The front half of a robot forearm's skin keeps dust off its beam and cable. Datum is the centre of the forearm's upper end, z up, front toward -x; the rear half meets it at x = 0. A turning ring, 77 across, ends at z = 0 and moves with the skin. The beam's web is 28 thick about x = 0, with M3 threads in its front face at (y, z) = (24, -35) and (61, -115). A 4 mm cable runs beside it, out to x = -22. At z = -175 a round pad, 53 across, comes out through the skin to y = 47, where the wrist turns. The wrist's nose, 77 across, swings up to 121 from that axis at y below 38.5. The skin goes on after the wrist, and silicone put on as it is fitted closes its seam and its gaps at the ring and the pad. Two a year.

The skin must start round at the ring, move aside for the wrist's nose and end closed beside the wrist. That double curve suits PA12 printed from powder.

- **Course:** 77 across at the top, which ends 0.5 below the ring and leaves that gap to the silicone. Lower down the near side draws back to y = 48, so the nose swings past and the wrist's face at 47 stays 1 mm clear. The waist narrows to 58, still well outside the cable, and the lower end rounds off as a half barrel about the wrist's axis.
- **Wall:** 2.5.
- **Seam:** along x = 0 the edge keeps only its outer 1.15 mm over about 3 mm, a rebate for the rear half's tongue, so dust meets a bend.
- **Fixing:** two bosses, 10 across, stand on the web at its threads. The screw heads sit in wells 6 above the metal.
- **Pad:** half of a 53.2 opening passes it with 0.1 a side. The silicone goes round the pad before the halves close, as the wrist's face then leaves only a 1 mm slot to reach it.

The part in CadQuery (millimetres):

```python
"""Forearm shell front."""

import math
import cadquery as cq

M3_CLEAR = 3.4
SHOULDER_Z = 267
UPPER_ARM = 284.5
FOREARM = 342.5
ELBOW_Z = SHOULDER_Z + UPPER_ARM
WRIST_Z = ELBOW_Z - FOREARM
J4_Z = 394
J5_Y = 47
SKIN = 2.5
SEAM = 0.1
LAP = 3
RING_FLOOR = 10
FORE_WEB = 28
FORE_PAD_R = 27
FORE_NEAR = ((6, -8), (6, -32), (52, -87), (52, -175))  # the web's edges (y, z)
FORE_SCREWS = ((24, -35), (61, -115))
FOREARM_ROWS = (
    (-213, -38, 38, 48, 80, (3, 4), 62),
    (-168, -38, 38, 48, 80, (3, 4), 62),
    (-130, -29, 29, 48, 79, (3, 4), 62),
    (-100, -29, 29, 46, 78, (3, 3.5), 61),
    (-82, -31, 31, 40, 75, (2.6, 3), 57),
    (-66, -33, 33, 27, 68, (2.4, 2.5), 47),
    (-54, -35, 35, 8, 60, (2.2, 2.2), 34),
    (-44, -37, 37, -20, 52, (2, 2), 17),
    (-34, -38.5, 38.5, -36, 45, (2, 2), 5),
    (-20, -38.5, 38.5, -38.5, 39.5, (2, 2), 0),
    (-0.5, -38.5, 38.5, -38.5, 38.5, (2, 2), 0),
)


def section(z, x0, x1, y0, y1, n, mid):
    """The outline at height z, widest at y = mid. n is its fullness beyond and before mid: 2 is an ellipse."""
    x, half, edges = (x0 + x1) / 2, (x1 - x0) / 2, []
    for deep, power in zip((y1 - mid, y0 - mid), n):
        turns = [k * math.pi / 400 for k in range(401)]
        rise = [abs(math.sin(t)) ** (2 / power) if 0 < k < 400 else 0 for k, t in enumerate(turns)]
        fine = [
            cq.Vector(x + half * math.copysign(abs(math.cos(t)) ** (2 / power), math.cos(t)), mid + deep * r, z)
            for t, r in zip(turns, rise)
        ]
        run = [0]
        for a, b in zip(fine, fine[1:]):
            run.append(run[-1] + (b - a).Length)
        points = [fine[0]]
        for k in range(1, 12):
            s = run[-1] * k / 12
            i = sum(r <= s for r in run) - 1
            points.append(fine[i] + (fine[i + 1] - fine[i]) * ((s - run[i]) / (run[i + 1] - run[i])))
        points.append(fine[-1])
        ways = [cq.Vector(0, way * deep, 0).normalized() * (run[-1] / 12) for way in (1, -1)]
        edges.append(cq.Edge.makeSpline(points, tangents=ways, parameters=list(range(13)), scale=False))
    return cq.Wire.assembleEdges(edges)


def closing(row, depth):
    """Rows that close an end over depth, as a barrel about y."""
    z, x0, x1, y0, y1, n, mid = row
    x, out = (x0 + x1) / 2, []
    for f in (0.12, 0.2, 0.3, 0.4, 0.5, 0.6, 0.7, 0.8, 0.87, 0.93, 0.97, 0.99, 1):
        side = 1 - 1.3 * (1 - f) ** 4
        out.append((
            z + depth * (1 - math.sqrt(1 - f * f)),
            x + (x0 - x) * f,
            x + (x1 - x) * f,
            mid + (y0 - mid) * side,
            mid + (y1 - mid) * side,
            n,
            mid,
        ))
    return out


def even(rows, count=48):
    """Rows at even steps, on curves that pass through the given ones without overshoot."""
    flat = [(*r[:5], *r[5], r[6]) for r in rows]
    steps = [math.hypot(b[0] - a[0], max(abs(v - u) for u, v in zip(a[1:5], b[1:5]))) for a, b in zip(flat, flat[1:])]
    rates = [[(v - u) / h for u, v in zip(a, b)] for a, b, h in zip(flat, flat[1:], steps)]
    slopes = [
        rates[0],
        *([2 * p * q / (p + q) if p * q > 0 else 0 for p, q in zip(a, b)] for a, b in zip(rates, rates[1:])),
        rates[-1],
    ]
    out = []
    for i in range(count):
        s, k = i * sum(steps) / (count - 1), 0
        while k < len(steps) - 1 and s > steps[k]:
            s, k = s - steps[k], k + 1
        t, h = s / steps[k], steps[k]
        r = [
            (1 + 2 * t) * (1 - t) ** 2 * a + t * (1 - t) ** 2 * h * p + t * t * (3 - 2 * t) * b + t * t * (t - 1) * h * q
            for a, b, p, q in zip(flat[k], flat[k + 1], slopes[k], slopes[k + 1])
        ]
        out.append((*r[:5], (r[5], r[6]), r[7]))
    return out


def lofted(rows, wall, depth):
    """A smooth solid through rows, closed at its first row. With a wall: the room inside, which runs past the open end."""
    near = [(rows[max(k - 1, 0)], rows[min(k + 1, len(rows) - 1)]) for k in range(len(rows))]
    rows = [
        (
            r[0],
            *(r[i] + wall * math.hypot(1, (b[i] - a[i]) / (b[0] - a[0])) * (1 if i % 2 else -1) for i in range(1, 5)),
            *r[5:],
        )
        for r, (a, b) in zip(rows, near)
    ]
    first, *between, last = rows
    rows = closing((first[0] + wall, *first[1:]), depth - wall) + between + [(last[0] + bool(wall), *last[1:])]
    return cq.Workplane(obj=cq.Solid.makeLoft([section(*r) for r in even(rows)]))


FORE_TOP = J4_Z - RING_FLOOR
FORE_DROP = WRIST_Z - FORE_TOP
COLUMN_GRIP = 6


def forearm_form(wall):
    """The forearm's body less that wall."""
    return lofted(FOREARM_ROWS, wall, 38)


def before(x):
    """The room on the seam's first side, up to x."""
    return cq.Workplane("YZ", origin=(x, 0, 0)).rect(600, 600).extrude(-150)


def screw_rods(x, radius, long):
    """A rod at each cover screw, from x outwards."""
    return cq.Workplane("YZ", origin=(x, 0, 0)).pushPoints(FORE_SCREWS).circle(radius).extrude(-long)


def pad_disc(y0, y1, radius):
    """A disc about the wrist's axis."""
    return cq.Workplane("XZ", origin=(0, y0, FORE_DROP)).circle(radius).extrude(y0 - y1)


seat = -FORE_WEB / 2

# the skin, with a boss for each screw
room = forearm_form(SKIN).cut(screw_rods(seat, 5, 41))
skin = forearm_form(0).cut(room)

# the opening for the wrist's pad
skin = skin.cut(pad_disc(J5_Y, J5_Y + 8, FORE_PAD_R - 0.5 + SEAM))
skin = skin.cut(pad_disc(FORE_NEAR[-1][0] - 0.5, J5_Y + 8, FORE_PAD_R + 0.5))

# the wells for the cover screws, grip above the metal that they go into
skin = skin.cut(screw_rods(seat - COLUMN_GRIP, 3.2, 30))
skin = skin.cut(screw_rods(seat + 3, M3_CLEAR / 2, COLUMN_GRIP + 4))

# the half before the seam, which keeps the inner half of the wall beyond it as a tongue
rebate = forearm_form(SKIN / 2 - SEAM).cut(before(-LAP - 2 * SEAM))
result = skin.intersect(before(-SEAM)).cut(rebate)
```
